Two wheels carry and balance a 25 kg museum robot, and each needs a tread. The wheel is a 2.66 mm aluminium dish. Measured from the tread's middle plane, 205 mm out from the middle of the robot, its cylindrical rim is 316 mm across, starts at a free edge 19 mm inboard, and turns into the dish's face through an 8.7 mm outside radius that ends 23.7 mm outboard.

The rolling radius must be 180 mm. In the middle plane a fairing comes within 184 mm of the axle, and 22 mm inboard of it within 177 mm; sideways there are 35 mm of room either side of that plane. Each wheel bears about 125 N and drives or brakes with up to 12.5 N m, on polished floors that must not be marked by slipping. The robot often turns on the spot. The balance control can't bear any creep between tread and rim. Make 60 a year.

Creep on the rim is ruled out, so the rubber is moulded and vulcanised straight onto the blasted and primed dish. One simple mould is worth its cost for this.

The peak torque asks for 12.5 / 0.18 = 69 N at the floor under 125 N of weight, a friction of 0.56. Natural rubber gives that on a clean, dry floor. With the usual filler of carbon black it would leave dark marks where it slips, so the compound must be a non-marking one, filled with silica instead.

The tread is 44 mm wide and 22 mm thick at the middle. Its crown has a radius of 30 mm across the width, so it touches the floor in a narrow band and scrubs little when the robot turns on the spot. The shoulders are rounded by 5 mm. At 180 mm the crown clears the fairing by 4 mm.

At each side the rubber reaches 2 mm inside the rim's outer surface: over the free edge inboard, and round the dish's corner outboard. These lips cover the ends of the bond, where peeling would start.

The part in build123d (millimetres):

```python
"""Tyre. Vulcanised onto the blasted and primed rim, with a lip over each of its edges."""

import math
from build123d import *

def polar(radius, degrees):
    return radius * math.cos(math.radians(degrees)), radius * math.sin(math.radians(degrees))


def bolt_circle(d, count, start=0):
    return [polar(d / 2, start + 360 * k / count) for k in range(count)]


WHEEL_R = 180
TRACK = 410
CLEAR = {2: 2.4, 2.5: 2.9, 3: 3.4, 4: 4.5, 5: 5.5, 6: 6.6}
BEARING_X = 155
BEARING_WIDTH = 12
SPACER = 28
HUB_X = BEARING_X + 2 * BEARING_WIDTH + SPACER
HUB_FACE = 19
HUB_PILOT = 30
WHEEL_SCREWS = bolt_circle(56, 4, 45)
DISH_T, DISH_DEPTH, DISH_ROUND, RIM_R = 2.66, 40, 6, 158
WHEEL_X = HUB_X + HUB_FACE
TYRE_WIDTH, TYRE_CROWN, TYRE_LIP = 44, 30, 2
FLIP = Rot(180, 0, 0)


def make_wheel_dish():
    """Its inner face at z = 0, the rim rising toward the middle of the robot."""
    with BuildPart() as dish:
        with BuildSketch(Plane.XZ):
            with BuildLine():
                FilletPolyline((HUB_PILOT / 2, -DISH_T / 2), (RIM_R - DISH_T / 2, -DISH_T / 2), (RIM_R - DISH_T / 2, DISH_DEPTH), radius=DISH_ROUND + DISH_T / 2)
            trace(line_width=DISH_T)
        revolve(axis=Axis.Z)
        with Locations(*WHEEL_SCREWS):
            Hole(CLEAR[6] / 2)
    return dish.part


def tyre_section():
    with BuildSketch(Plane.XZ) as half:
        with Locations((RIM_R - TYRE_LIP, 0)):
            Rectangle(TYRE_CROWN, TYRE_WIDTH, align=(Align.MIN, Align.CENTER))
        with Locations((WHEEL_R - TYRE_CROWN, 0)):
            Circle(TYRE_CROWN, mode=Mode.INTERSECT)
        fillet(half.vertices().group_by(Axis.X)[1], 5)
    return half.sketch


DISH_IN_TYRE = Pos(0, 0, WHEEL_X - TRACK / 2) * FLIP

with BuildPart() as tyre:
    revolve(tyre_section(), Axis.Z)
    add(DISH_IN_TYRE * make_wheel_dish(), mode=Mode.SUBTRACT)

result = tyre.part
```
